- One of four posts on which a robot sets a photomask, 152.0 to 152.4 mm square and 0.4 kg, in a clean-room turning stage.
- Needed: 160 a year.
- Datum: turning axis and top of the platform. This post stands near (75, 63); its fellows are placed by symmetry.
- Platform: M2 threads at x = 75, y = 55.5 and 70.5. Its edge is at x = 80.5, and its corner is cut off along x + y = 152.5.
- The glass lies with its lower face 16.5 mm up and its edge at x = 76.2. Only that lower edge may be touched, and it must not be scratched.
- The robot may be 2 mm off; the post must guide the glass to within 0.5 mm of centre in x.
- The four seats must lie in one plane within 0.05 mm.
- Load: 1 N, or 4 N if one post meets the glass first. Hands may brush it when the nest is wiped.

The glass must slide in and then rest on its edge alone. I make the seat a ledge that falls 0.5 mm inward over 5.9 mm, about 5°, so the underside touches nowhere else. At x = 76.4 it turns up into a lead-in of about 46°, which runs out to 79.3 mm and so catches a glass that is 2 mm off. Four such posts leave a 152.8 mm nest, in which a 152.0 mm glass lies at most 0.4 mm off centre. But the 2.4 mm holes let a post shift 0.2 mm on its M2 screws, which alone would make that 0.6 mm, 0.1 mm too much. So I have each post set with a gauge before its screws are tightened: the outer face of its foot at x = 79.5 mm, within 0.05 mm. Ledge and lead-in meet 3.1 mm inside that face, and are milled to 0.05 mm from it. The glass then lies at most 0.4 + 0.05 + 0.05 = 0.5 mm off centre, which is just what is allowed. The ledge's height above the foot's underside is milled to 0.02 mm, and the gauge's 0.05 mm adds 0.05 x 0.5 / 5.9 = 0.004 mm on the slope. On a flat platform the four seats then lie in one plane within 2 x 0.024 = 0.05 mm. The model's note calls for all three.

PEI is softer than the glass and machines cleanly. At this volume I mill it; a mould wouldn't pay.

The section is an upside-down T: a foot 20 x 9 x 4 mm with two 2.4 mm holes, and a blade 2 mm thick with 2.5 mm fillets. The blade hardly notices 4 N downward. From the side it is the weak point: 35 N at its top, 13 mm above the fillets, gives 35 x 13 / 6 = 76 MPa. I accept that, since a post is changed with two screws and set with the same gauge.

The model, in CadQuery:

```python
"""Reticle support. The reticle lies toward -x.
The origin is the middle of the foot's underside, which stands at (75, 63) on the platform's top.
Before the screws are tightened, a gauge sets the foot's outer face 79.5 +-0.05 from the turning axis, along x.
Ledge and lead-in meet 3.1 +-0.05 inside that face.
The ledge keeps its height above the foot's underside within +-0.02, all along its slope."""

import cadquery as cq

CLEAR = {2: 2.4, 2.5: 2.7, 3: 3.4, 4: 4.5, 6: 6.6}
RETICLE = 152.4
NEST = RETICLE + 0.4
FOOT_L, FOOT_W, FOOT_T, FOOT_PITCH = 20, 9, 4, 15
SUPPORT_X = 75
SUPPORT_T = 2
SUPPORT_H = 19.5
SUPPORT_R = 2.5
LEDGE_H, LEDGE_FALL, TIP_LAND = 16.5, 0.5, 0.2  # the ledge slopes, so that only the reticle's edge touches
LEDGE_R = 0.5  # between ledge and lead-in
LEDGE = [(-FOOT_W / 2, LEDGE_H - LEDGE_FALL), (NEST / 2 - SUPPORT_X, LEDGE_H), (FOOT_W / 2 - TIP_LAND, SUPPORT_H)]
FINGER_SCREW_D = 2

support = (
    cq.Workplane("XY")
    .box(FOOT_W, FOOT_L, FOOT_T, centered=(True, True, False))
    .union(cq.Workplane("XY").box(FOOT_W, SUPPORT_T, SUPPORT_H, centered=(True, True, False)))
    .edges("|X")
    .edges(cq.selectors.BoxSelector((-FOOT_W, -SUPPORT_T, FOOT_T - 1), (FOOT_W, SUPPORT_T, FOOT_T + 1)))
    .fillet(SUPPORT_R)
)

# ledge and lead-in
ledge = (
    cq.Workplane("XZ")
    .polyline([*LEDGE, (-FOOT_W / 2, SUPPORT_H)])
    .close()
    .extrude(SUPPORT_T, both=True)
    .edges("|Y")
    .edges(cq.selectors.NearestToPointSelector((LEDGE[1][0], 0, LEDGE[1][1])))
    .fillet(LEDGE_R)
)

result = (
    support.cut(ledge)
    .faces("<Z")
    .workplane(origin=(0, 0, 0))
    .rarray(1, FOOT_PITCH, 1, 2)
    .hole(CLEAR[FINGER_SCREW_D])
)
```
